The tub is the body of a rolling tool chest; it holds 25 kg of power tools, and 100,000 a year are needed. From the floor under its middle (x along, y across, z up, mm) it carries 10 mm link eyes at x ±194 and ±280, z 255, backs at y ±164; a 10 mm axle at x 227, z 90, with 180 mm wheels outside y ±130; 4 mm latch pins at y ±172, z 292.5, pulled up with 245 N; and 16 mm handle legs at y ±148, z 301, which slide 251 mm through soft glides at x -270, stop by cross pins and a snap button, and take 250 N of lift at x -598. Two trays close over its rim at z 318, with skirts 622 x 322 inside and locating ribs at y ±135.4, and open onto rests at x ±252, z 331.

One PP moulding can carry all these seats in line, with a sprue in the floor and a slide at each side for pivots and axle seats. The wall is 2.5 mm with 1 degree of draft. Stiffness comes from folds of that wall, 35 mm wide, instead of solid ribs that would sink; six of them run down to the ground as feet, and the two over the wheels end above them.

The hollow rim guides the handle. On each side a sleeve open below takes the leg's upward push and a cradle open above takes its tail, so both leave the mould without a slide. From the sleeve's mouth to the cradle's middle is 142 mm, so 250 N at the grip gives 125 x 335 / 142 = 295 N on each cradle.

Each link turns on a 9.7 mm spigot on a hollow ribbed boss, with a 3.2 mm pilot for a screw. The latch pin pushes up into open hooks, and a sprung pawl snaps under it; the latch's pull then only seats it deeper.

CAD program (CadQuery, mm):

```python
"""Tub."""

import cadquery as cq
from math import acos, cos, hypot, radians, sin, tan

DRAFT, SHUT_OFF = 0.6, 3  # ribs, bosses and pockets; where steel shuts on steel
ENDS = (1, -1)
FAR = 500  # anywhere beyond a piece
PIN_PLAY = 0.1  # all round a steel pin in a moulded seat
TUB_WALL, TUB_DRAFT = 2.5, 1
TUB_X, TUB_Y, CORNER_X, CORNER_Y = 289.5, 138.5, 283, 125.5  # at the top; the corners are bevelled
FLOOR_Z, HEEL_X, HEEL_Z, BILGE = 7, 240, 50, 7
STEP, STEP_Z, STEP_LOW_Z = 2.5, 100, 84
PANEL_X, PANEL_Y, PANEL_SLOPE = 271, 78, 30  # sunk end panels, at the floor
RIB_Y, RIB_W, OUTER_RIB_X, INNER_RIB_X, FOOT_BEVEL, PAD_Z = 159.5, 35, 216, 93, 13, 196
RIM_X, RIM_Y, RIM_LOW, RIM_Z, CORNER_Z = 291, 160, 290, 318, 284
END_RIM_X, END_RIM_Y, END_BLOCK_YS, GRILLE_PITCH = 309, 125, (88, 109), 11.6
WEB_XS, GLIDE_L, CRADLE_X = (175, 260), 14, -134
APRON_X, APRON_Z, GUARD_XS, GUARD_Y, GUARD_ZS = 107, 214, (43, 64), 179, (217, 299, 312.5)
WELL_R, WELL_Y = 100, 126
GUSSETS = ((-1, 34), (-10, 24))  # under the outer pivots: along x, and down
SPRUE_PAD_R = 20
LINK_L, LINK_ANGLE, LINK_PITCH, PIVOT_X, PIVOT_Z = 186, 46, 86, 280, 255
REACH, RISE = LINK_L * cos(radians(LINK_ANGLE)), LINK_L * sin(radians(LINK_ANGLE))
TUB_PIVOTS = [(PIVOT_X, PIVOT_Z), (PIVOT_X - LINK_PITCH, PIVOT_Z)]
OPEN_ANGLE, REST_W = 52, 8  # of the links when a tray lies on its rests
TRAVEL = REACH + LINK_L * cos(radians(OPEN_ANGLE))
LIFT = LINK_L * sin(radians(OPEN_ANGLE)) - RISE
EYE_R = 14
EYE_WALL = 2.2
LINK_Y = 172
LINK_BACK = 8
BOSS_PLAY = 0.15
BOSS_Y = LINK_Y - LINK_BACK - BOSS_PLAY
SPIGOT_Y = 173
SPIGOT_D = 9.7
PILOT_D = 3.2
WALL = 2
SKIRT_Z = 313
FRONT_X = 7
LATCH_Y, LATCH_Z = 172, 292.5
LATCH_PIN_D = 4
MOUNT_X, MOUNT_RIB_X, MOUNT_Z = 21, 13, 283
SEAT_Y, SEAT_Z = RIM_Y + 1.2, 270  # the apron is thicker behind the mount
PAWL_W = 18
PAWL_T = 2
PAWL_LEAN = 24
PAWL_TIP = (LATCH_Y + 0.4, LATCH_Z - 2.7)
PAWL_ROOT = 271
TUBE_D = 16
HANDLE_Y = 148
HANDLE_Z = 301
STOP_L = 24
GLIDE_X = WEB_XS[1] + TUB_WALL
LEG_PLAY = 0.5
GUIDE_R = TUBE_D / 2 + LEG_PLAY
BUTTON_D = 6
AXLE_X = 227
AXLE_D = 10
WHEEL_R = 90
WHEEL_Y = 130
HUB_R = 8


def across(axis, at):
    """A workplane across an axis, with (y, z), (x, z) or (x, y) as its coordinates."""
    name, origin = {"x": ("YZ", (at, 0, 0)), "y": ("XZ", (0, at, 0)), "z": ("XY", (0, 0, at))}[axis]
    return cq.Workplane(name, origin=origin)


def inset(outline, amount):
    """Moves all sides of a polygon inward and keeps its corners sharp."""
    sides = list(zip(outline, outline[1:] + outline[:1]))
    turn = 1 if sum(a[0] * b[1] - b[0] * a[1] for a, b in sides) > 0 else -1
    normals = []
    for a, b in sides:
        length = turn * hypot(b[0] - a[0], b[1] - a[1])
        normals.append(((a[1] - b[1]) / length, (b[0] - a[0]) / length))
    points = []
    for i, (u, v) in enumerate(outline):
        (mu, mv), (nu, nv) = normals[i - 1], normals[i]
        k = amount / (1 + mu * nu + mv * nv)
        points.append((u + k * (mu + nu), v + k * (mv + nv)))
    return points


def frustum(axis, first, last, start, end):
    """A flat-sided solid between two outlines with as many corners."""
    low = [across(axis, start).plane.toWorldCoords(p) for p in first]
    high = [across(axis, end).plane.toWorldCoords(p) for p in last]
    sides = [[low[i - 1], low[i], high[i], high[i - 1]] for i in range(len(low))]
    faces = [cq.Face.makeFromWires(cq.Wire.makePolygon(points, close=True)) for points in [low, high, *sides]]
    return cq.Workplane(obj=cq.Solid.makeSolid(cq.Shell.makeShell(faces)))


def prism(axis, outlines, start, end, angle=DRAFT, grow=0):
    """Extrudes an outline, or a tuple of them, in (y, z), (x, z) or (x, y) along x, y or z. It narrows from start to end by the draft angle."""
    narrowing = abs(end - start) * tan(radians(angle))
    solids = [
        frustum(axis, inset(outline, -grow), inset(outline, narrowing - grow), start, end)
        for outline in (outlines if isinstance(outlines, tuple) else (outlines,))
    ]
    body = solids[0]
    for solid in solids[1:]:
        body = body.union(solid)
    return body


def rect(u0, u1, v0, v1):
    return [(u0, v0), (u1, v0), (u1, v1), (u0, v1)]


def span(middle, width):
    return middle - width / 2, middle + width / 2


def about_u(half):
    """The whole of an outline that is symmetric in its first coordinate."""
    return half + [(-u, v) for u, v in reversed(half)]


def about_v(half):
    return half + [(u, -v) for u, v in reversed(half)]


def disc(axis, u, v, r, start, end, angle=DRAFT):
    """A round prism"""
    plane = across(axis, start).plane
    centre, way = plane.toWorldCoords((u, v)), across(axis, end).plane.origin - plane.origin
    length = abs(end - start)
    if angle:
        return cq.Workplane(obj=cq.Solid.makeCone(r, r - length * tan(radians(angle)), length, centre, way))
    return cq.Workplane(obj=cq.Solid.makeCylinder(r, length, centre, way))


def notch(axis, u, v, r, to, start, end, angle=1, grow=0):
    """A round-ended notch that opens toward the height `to`."""
    up, lean, outer = (1 if to > v else -1), radians(angle), r + grow
    corner = acos(min(1, (r * cos(lean) + grow) / outer)) - lean  # where the round end meets the flanks
    side, rise = outer * cos(corner), up * outer * sin(corner)
    height = abs(to - v) + grow
    flare = r + height * tan(lean) + grow / cos(lean)
    return (
        across(axis, start)
        .moveTo(u - side, v + rise)
        .threePointArc((u, v - up * outer), (u + side, v + rise))
        .lineTo(u + flare, v + up * height)
        .lineTo(u - flare, v + up * height)
        .close()
        .extrude(start - end if axis == "y" else end - start)
    )


def both_sides(part):
    return part.mirror("XZ", union=True)


def four_corners(part):
    return both_sides(part).mirror("YZ", union=True)


def pivot_boss(x, z, root):
    """A ribbed hollow boss that ends in the spigot on which a link turns."""
    cells = disc("y", 0, 0, EYE_R - EYE_WALL, BOSS_Y, root + WALL)
    cells = cells.cut(disc("y", 0, 0, SPIGOT_D / 2, BOSS_Y, root + WALL, -DRAFT))
    rib = prism("y", rect(0, EYE_R, *span(0, 1.6)), BOSS_Y, root + WALL, -DRAFT)
    for k in range(3):
        cells = cells.cut(rib.rotate((0, 0, 0), (0, 1, 0), k * 120))
    return (
        disc("y", 0, 0, EYE_R + (BOSS_Y - root) * tan(radians(DRAFT)), root, BOSS_Y)
        .cut(cells)
        .union(disc("y", 0, 0, SPIGOT_D / 2, BOSS_Y, SPIGOT_Y, 0))
        .translate((x, 0, z))
    )


def tub_body(t):
    """The tub's outer form, or with t = TUB_WALL the room in it. Ribs, feet, wheel wells and the axle's tunnel are folds of the wall."""
    plan = about_u(about_v([(CORNER_X, TUB_Y), (TUB_X, CORNER_Y)]))
    bilge_y = TUB_Y - (RIM_Z - FLOOR_Z) * tan(radians(TUB_DRAFT)) - BILGE

    step = prism("y", [(-FAR, -20), (-INNER_RIB_X, -20), (-INNER_RIB_X, STEP_LOW_Z), (-OUTER_RIB_X, STEP_Z + 5), (-OUTER_RIB_X - 5, STEP_Z), (-FAR, STEP_Z)], -FAR, FAR, 0, t)
    step = step.cut(prism("z", [(x + STEP, y) for x, y in plan], RIM_Z, -30, TUB_DRAFT, -t - STEP))

    rib = about_u(about_v([(RIB_W / 2, RIB_Y), (RIB_W / 2 + 1, WELL_Y - 10)]))
    ribs = prism("z", tuple([(end * x + u, v) for u, v in rib] for x in (OUTER_RIB_X, INNER_RIB_X) for end in ENDS), RIM_Z, t, grow=-t)
    if not t:
        ribs = ribs.edges().filter(lambda e: e.Length() > RIM_LOW and abs(e.Center().y) > TUB_Y).fillet(2)
    ribs = ribs.intersect(prism("x", about_u([(RIB_Y - FOOT_BEVEL - 10, -10), (RIB_Y - FOOT_BEVEL + 20, 20), (RIB_Y - FOOT_BEVEL + 20, FAR)]), -FAR, FAR, 0, -t))
    ribs = ribs.cut(prism("x", about_u([(RIB_Y + 20, -20), (RIB_Y + 20, PAD_Z + 22), (TUB_Y - 20, PAD_Z - 8)]), OUTER_RIB_X - RIB_W, FAR, 0, t))  # ends above the wheel

    well_r, flare = WELL_R + 5 + t, tan(radians(1))
    mouths = [about_u([(r - flare, 1), (r + 120 * flare, -120)]) for r in (well_r, well_r - 30 * tan(radians(10)))]
    well = disc("y", 0, 0, well_r, 30, 0, 10).union(frustum("y", *mouths, 30, 0))
    well = well.rotate((0, 0, 0), (1, 0, 0), -TUB_DRAFT).translate((AXLE_X, WELL_Y - t, WHEEL_R))

    tunnel = notch("y", AXLE_X, WHEEL_R, AXLE_D / 2 + 0.2, -10, -FAR, FAR, 4, t)  # the axle runs through it
    if not t:
        tunnel = tunnel.intersect(prism("z", about_v([(0, WELL_Y - 3.3), (FAR, WELL_Y - 3.3)]), 0, WHEEL_R + AXLE_D))

    panel = [(PANEL_X, PANEL_Y), (PANEL_X + 30, PANEL_Y + 30 * tan(radians(PANEL_SLOPE)))]
    return (
        prism("z", plan, RIM_Z, FLOOR_Z + t, TUB_DRAFT, -t)
        .cut(step)
        .cut(prism("z", tuple(about_v([(end * x, y) for x, y in panel]) for end in ENDS), 0, RIM_Z + 1, TUB_DRAFT, t))
        .intersect(prism("y", about_u([(HEEL_X - 14, 0), (TUB_X + 14, HEEL_Z + 10), (TUB_X + 14, FAR)]), -FAR, FAR, 0, -t))
        .intersect(prism("x", about_u([(bilge_y - FLOOR_Z, 0), (bilge_y + 30, FLOOR_Z + 30), (bilge_y + 30, FAR)]), -FAR, FAR, 0, -t))
        .cut(both_sides(well))
        .cut(tunnel)
        .union(ribs)
        .union(disc("z", 0, 0, SPRUE_PAD_R - t, FLOOR_Z + TUB_WALL, t, 30))
    )


def rim_from_below(outer):
    """What is hollowed from below: the handle's channel and sleeves, the guard ribs and the hooks for the latch pins"""
    channel, top = (WELL_Y, RIM_Y - TUB_WALL + 0.2), RIM_Z - TUB_WALL
    guide = (HANDLE_Y, HANDLE_Z, GUIDE_R, CORNER_Z - 5)
    guard = prism("z", rect(*GUARD_XS, HANDLE_Y, GUARD_Y), APRON_Z - 5, GUARD_ZS[2] - TUB_WALL, grow=-TUB_WALL)
    guard = guard.intersect(prism("x", [(0, 0), (GUARD_Y, 0), (GUARD_Y, GUARD_ZS[1] - 12), (GUARD_Y - 10, RIM_Z), (0, RIM_Z)], 0, FAR, 0))
    quarter = (
        prism("z", rect(-10, INNER_RIB_X - 10, *channel), APRON_Z - 5, top)
        .union(prism("z", rect(INNER_RIB_X, WEB_XS[0], *channel), CORNER_Z - 5, top))
        .union(prism("z", rect(OUTER_RIB_X, WEB_XS[1], *channel), CORNER_Z - 5, HANDLE_Z - 2))
        .union(notch("x", *guide, OUTER_RIB_X, GLIDE_X + 0.5))  # the sleeve in which a leg lifts the chest
        .union(guard)
        .union(notch("x", LATCH_Y, LATCH_Z, LATCH_PIN_D / 2 + PIN_PLAY, MOUNT_Z - 1, MOUNT_RIB_X - 4, MOUNT_X + 2))
    )
    # only the web at the handle end lets the leg through
    passage = notch("x", *guide, 1 - WEB_XS[0], -WEB_XS[0] - TUB_WALL - 0.5)
    # bears the leg's tail; the snap button locks against its end
    cradle = notch("x", HANDLE_Y, HANDLE_Z, GUIDE_R + 2.8, RIM_Z, CRADLE_X - 1, -INNER_RIB_X)
    cradle = cradle.intersect(prism("z", rect(CRADLE_X - 0.3, 0, 0, FAR), RIM_Z, CORNER_Z))
    return four_corners(quarter).union(both_sides(passage)).cut(outer).cut(both_sides(cradle))


def saddle(x0, x1, z):
    """A round seat for a leg, open at the top"""
    seat = notch("x", HANDLE_Y, z, GUIDE_R, RIM_Z + 1, x0 - 3, x1 + 3, DRAFT)
    return seat.intersect(prism("z", rect(x0, x1, 0, FAR), z - GUIDE_R - 1, RIM_Z + 2, -SHUT_OFF))


def rim_from_above():
    """What is hollowed from above: the troughs over the pivots and sleeves, the cells of the end rims and the saddles of the handle's legs."""
    near, far, wall = TUB_Y + 0.2, RIM_Y - TUB_WALL, TUB_X + 0.2
    panel, mouth, (block_in, block_out) = PANEL_X + RIM_Z * tan(radians(TUB_DRAFT)) + 0.2, GLIDE_X + GLIDE_L + TUB_WALL, END_BLOCK_YS
    cells = [rect(panel, FAR, k * GRILLE_PITCH + 1, (k + 1) * GRILLE_PITCH - 1) for k in range(4)]
    cells += [[(panel, 4 * GRILLE_PITCH + 1), (FAR, 4 * GRILLE_PITCH + 1), (FAR, block_in - 1), (wall, block_in - 1), (wall, PANEL_Y + 4), (panel, PANEL_Y - 3.5)],
              rect(wall, END_RIM_X - TUB_WALL, block_in + 1, block_out - 1), rect(wall, FAR, block_out + 1, END_RIM_Y - 2),
              rect(WEB_XS[0] + TUB_WALL, OUTER_RIB_X - RIB_W / 2 - 0.5, near, far)]
    corner = [(mouth, near), (CORNER_X + 0.2, near), (wall, CORNER_Y), (FAR, CORNER_Y), (FAR, far), (mouth, far)]
    quarter = (
        prism("z", rect(OUTER_RIB_X + RIB_W / 2 + 0.5, WEB_XS[1], near, far), RIM_Z, HANDLE_Z + 6)
        .cut(disc("x", HANDLE_Y, HANDLE_Z, GUIDE_R + TUB_WALL, OUTER_RIB_X, GLIDE_X, 0))
        .union(prism("z", tuple(cells), RIM_Z, RIM_LOW + TUB_WALL))
        .union(prism("z", (rect(GLIDE_X, GLIDE_X + GLIDE_L, near, far), corner), RIM_Z, CORNER_Z + TUB_WALL))
    )
    first, trough, cradle, *others = [rib + edge for rib in (-OUTER_RIB_X, -INNER_RIB_X, INNER_RIB_X) for edge in span(0, RIB_W - 2)]
    saddles = saddle(CRADLE_X - 0.5, cradle + 2, HANDLE_Z)
    for x in (1 - mouth, trough):
        saddles = saddles.union(saddle(*span(x, 4), HANDLE_Z))
    for x in (first, *others):  # stop pin and button pass these
        saddles = saddles.union(saddle(*span(x, 4), HANDLE_Z + TUBE_D - STOP_L - 3))
    ramp = [(cradle + 2.2, RIM_LOW - 0.4), (cradle - 4, HANDLE_Z - TUBE_D / 2), (cradle + 2.2, HANDLE_Z)]
    saddles = saddles.union(prism("y", ramp, *span(HANDLE_Y, BUTTON_D + 1), 0))  # a ramp that presses the button in
    return four_corners(quarter).union(both_sides(saddles))


def latch_pawl():
    """Leans out of the apron, springs under the latch pin and props it in its hooks."""
    (y, z), lean = PAWL_TIP, tan(radians(PAWL_LEAN))
    foot = [(RIM_Y - 1, RIM_LOW), (RIM_Y - 1, z - (y - RIM_Y + 1) / lean), (y, z)]
    back = [(y - PAWL_T, z), (y - PAWL_T - (z - PAWL_ROOT) * lean, PAWL_ROOT), (SEAT_Y + 0.2, PAWL_ROOT), (SEAT_Y, RIM_LOW)]
    pawl = prism("x", foot + back, -PAWL_W, PAWL_W, 0)
    return pawl.intersect(prism("z", rect(*span(0, PAWL_W), 0, FAR), RIM_LOW, APRON_Z, SHUT_OFF))


def pilot_holes(pivots, depth):
    """For the pivot screws"""
    first, *others = [disc("y", x, z, PILOT_D / 2, SPIGOT_Y, SPIGOT_Y - depth, 0.5) for x, z in pivots]
    for hole in others:
        first = first.union(hole)
    return first


def axle_bore():
    """The axle's seat; the wheels and their star washers keep it in"""
    return disc("y", AXLE_X, WHEEL_R, AXLE_D / 2 + PIN_PLAY, WHEEL_Y, WELL_Y - 8, 0)


def parted(outlines, low, high):
    """Narrows both down and up from the rim's lower edge."""
    return prism("z", outlines, RIM_LOW, low).union(prism("z", outlines, RIM_LOW, high))


inside, root, front = WELL_Y - 6, END_RIM_Y + 1, LATCH_Y + LATCH_PIN_D / 2 + 2.2

# rim, corner block and the apron behind the latch
quarter = (
    prism("z", [(-5, inside), (PANEL_X, inside), (PANEL_X, -5), (END_RIM_X, -5), (END_RIM_X, END_RIM_Y), (RIM_X, END_RIM_Y), (RIM_X, RIM_Y), (-5, RIM_Y)], RIM_LOW, RIM_Z)
    .union(prism("x", [(inside, RIM_LOW), (inside, RIM_LOW - 1), (RIM_Y, RIM_LOW)], WEB_XS[0], OUTER_RIB_X, 0))
    .union(prism("y", rect(WEB_XS[1], RIM_X + 0.2, CORNER_Z, RIM_LOW + 1), root, RIM_Y - 0.1))
    .union(prism("z", rect(-5, APRON_X, inside, RIM_Y), RIM_LOW, APRON_Z))
)

# guard rib
guard = parted(rect(*GUARD_XS, HANDLE_Y, GUARD_Y), GUARD_ZS[0], GUARD_ZS[2])
guard = guard.intersect(prism("x", [(0, 0), (GUARD_Y + 1, 0), (GUARD_Y + 1, GUARD_ZS[1] - 4), (GUARD_Y - 6, RIM_Z), (0, RIM_Z)], 0, FAR, 0))
quarter = quarter.union(guard).union(parted(rect(-5, GUARD_XS[0] + 1, HANDLE_Y, SEAT_Y), SEAT_Z, SKIRT_Z - 1))

# latch mount: a plate on ribs
mount = parted((rect(-5, MOUNT_X, front - 2.2, front), *[rect(x - 2.8, x, HANDLE_Y, front) for x in (MOUNT_RIB_X, MOUNT_X)]), MOUNT_Z, SKIRT_Z - 1)
mount = mount.intersect(prism("x", [(0, 0), (front + 1, 0), (front + 1, LATCH_Z + 4), (LATCH_Y - 6, SKIRT_Z), (0, SKIRT_Z)], -FAR, FAR, 0))
quarter = quarter.union(mount)

for x, z in TUB_PIVOTS:
    quarter = quarter.union(pivot_boss(x, z, root))
    quarter = quarter.union(prism("y", rect(*span(x, 2.6), z + EYE_R - 1, RIM_LOW + 1), root, RIM_Y - 1))
for along, down in GUSSETS:
    gusset = prism("y", rect(*span(PIVOT_X + along, 2.8), PIVOT_Z - down, PIVOT_Z - 9), root, BOSS_Y - 1)
    gusset = gusset.intersect(prism("x", [(0, PIVOT_Z - down - 4), (HANDLE_Y - 3, PIVOT_Z - down + 2), (BOSS_Y, PIVOT_Z - EYE_R - 1), (BOSS_Y, FAR), (0, FAR)], 0, FAR, 0))
    quarter = quarter.union(gusset)
quarter = quarter.intersect(prism("z", rect(0, FAR, 0, FAR), 0, FAR, 0))

seat = disc("y", AXLE_X, WHEEL_R, HUB_R + 1, WELL_Y - 1, WHEEL_Y - 0.5, 5)

# ribs on the sleeve, on which the open tray's inner wall lies
x, ys = TRAVEL + FRONT_X + WALL / 2, span(HANDLE_Y, REST_W)
rest = prism("z", (rect(*span(x, TUB_WALL), *ys), *[rect(x - REST_W, GLIDE_X - 0.2, *span(y, TUB_WALL)) for y in ys]), HANDLE_Z + GUIDE_R + 0.3, RIM_Z + LIFT)

outer = tub_body(0)
tub = (
    outer.union(four_corners(quarter))
    .union(both_sides(seat))
    .union(both_sides(latch_pawl()))
    .cut(tub_body(TUB_WALL))
    .cut(rim_from_below(outer))
    .cut(rim_from_above())
    .cut(both_sides(axle_bore()))
    .cut(four_corners(pilot_holes(TUB_PIVOTS, SPIGOT_Y - TUB_Y + 5)))
    .union(four_corners(rest))
)

result = tub
```
